A steel strip, 54 wide and 0.2 thick, closes the slot of a linear module. Where the carriage passes, the strip must be lifted over it and let down again. This part carries the lifted strip, which slides over it at up to 250 mm/s without oil, in dust, two shifts a day.

Take x from the carriage's middle and z from the bed. The part sits on the carriage's head, which is 128 long, in a channel 56 wide with its floor at z 118. M3 threads stand in that floor at x ±45, y 0. The table's underside is at z 123. Beyond the head there is free room to x ±122, above the profile's top at z 108. The strip must be flat on the profile again by x ±146. Keep its bending stress under 200 MPa.

Yearly need: 120.

Steel sliding dry on this part rules out bare aluminium. Acetal slides without oil and doesn't scratch the strip. At 120 a year it is milled; a mould wouldn't pay.

The stress limit sets the curve. A 0.2 mm strip on a radius of 125 mm sees 200,000 × 0.2 / 250 = 160 MPa. The top is flat at z 120.5 to x ±66, then falls away on that radius to the ends at x ±96.

The bridge is 54 wide, like the strip, and 1 mm clear of the channel on each side. Over the head it is only 2.5 mm thick. Past the head it drops to z 114, which stiffens the overhanging ends and lets them hook over the head with 0.2 mm of play.

Two M3 countersinks put the screw heads 0.3 mm below the surface, out of the strip's way.

The model, in build123d:

```python
"""Strip bridge."""

import math
from typing import NamedTuple
from build123d import *

PITCH = {3: 0.5, 4: 0.7, 5: 0.8, 6: 1.0, 35: 1.5}
CLEARANCE = {3: 3.4, 4: 4.5, 5: 5.5, 6: 6.6}
SUNK_HEAD = 2.24  # ISO 10642: head over thread
DRILL_POINT, LARGEST_DRILL = 140, 20  # larger holes are milled, and end flat
LEAD_IN = 0.5
SUNK_UNDER = 0.3
DOWN = (0, 0, -1)


class Holes(NamedTuple):
    """Like holes that are drilled one way. kind: clear, tap, ream, flat or seat (a bored fit)."""
    kind: str
    d: float
    at: list  # where they enter
    way: tuple
    depth: float
    through: bool = False
    head_d: float = 0  # counterbore, or countersink if it has no depth
    head_depth: float = 0

    @property
    def core(self):
        """The drill: its diameter and the depth of its full width."""
        if self.kind == "tap":
            return round(self.d - PITCH[self.d], 2), self.depth + (0 if self.through else 1.7 * PITCH[self.d])
        if self.kind == "ream":
            return round(self.d) - 0.2, self.depth + (0 if self.through else 0.5)
        return self.d, self.depth


def countersunk(m, at, way, depth):
    return Holes("clear", CLEARANCE[m], at, way, depth, True, SUNK_HEAD * m + 2 * SUNK_UNDER)


def grid(xs, ys, zs):
    return [(x, y, z) for x in xs for y in ys for z in zs]


def both(v):
    return (-v, v)


def mouths(holes, down=0.0):
    """A place at each hole, down below its mouth, with z pointing out of it."""
    out = -Vector(holes.way)
    return [Plane(origin=Vector(p) - out * down, z_dir=out).location for p in holes.at]


def drill(*sets):
    """Cuts sets of holes into the part that is being built."""
    for h in sets:
        core_d, core_depth = h.core
        lead = {"ream": 0.3, "seat": LEAD_IN}.get(h.kind, 0)
        side = [(h.d / 2 + lead, 0), (h.d / 2, lead)] if lead else [(h.d / 2, 0)]
        if h.head_depth:
            side = [(h.head_d / 2, 0), (h.head_d / 2, h.head_depth), (h.d / 2, h.head_depth)]
        elif h.head_d:
            side = [(h.head_d / 2, 0), (h.d / 2, (h.head_d - h.d) / 2)]
        side.append((h.d / 2, h.depth))
        if h.kind in ("tap", "ream") and not h.through:
            tip = core_d / 2 / math.tan(math.radians(DRILL_POINT / 2)) * (core_d <= LARGEST_DRILL)
            side += [(core_d / 2, h.depth), (core_d / 2, core_depth), (0, core_depth + tip)]
        else:
            side.append((0, h.depth))
        cutter = Solid.revolve(Face(Wire.make_polygon([(0, 0, 0), *((r, 0, -z) for r, z in side)])), 360, Axis.Z)
        with Locations(*mouths(h)):
            add(cutter, mode=Mode.SUBTRACT)


STRIP_W = 54
STRIP_TOP = 120.5
STRIP_FLAT = 66
STRIP_R = 125
HEAD_L = 128
TUNNEL_FLOOR = 118
BRIDGE_L, BRIDGE_FOOT, BRIDGE_PLAY = 192, 114, 0.2
BRIDGE_BOLTS = (both(45), [0])
BRIDGE_SCREWS = countersunk(3, grid(*BRIDGE_BOLTS, [STRIP_TOP]), DOWN, STRIP_TOP - TUNNEL_FLOOR)

end = BRIDGE_L / 2
drop = STRIP_R - math.sqrt(STRIP_R**2 - (end - STRIP_FLAT) ** 2)
with BuildPart() as p:
    with BuildSketch(Plane.XZ):
        with BuildLine():
            Line((0, STRIP_TOP), (STRIP_FLAT, STRIP_TOP))
            RadiusArc((STRIP_FLAT, STRIP_TOP), (end, STRIP_TOP - drop), STRIP_R)
            Polyline((end, STRIP_TOP - drop), (end, BRIDGE_FOOT), (HEAD_L / 2 + BRIDGE_PLAY, BRIDGE_FOOT), (HEAD_L / 2 + BRIDGE_PLAY, TUNNEL_FLOOR), (0, TUNNEL_FLOOR))
            mirror(about=Plane.YZ)
        make_face()
    extrude(amount=STRIP_W / 2, both=True)
    drill(BRIDGE_SCREWS)

result = p.part
```
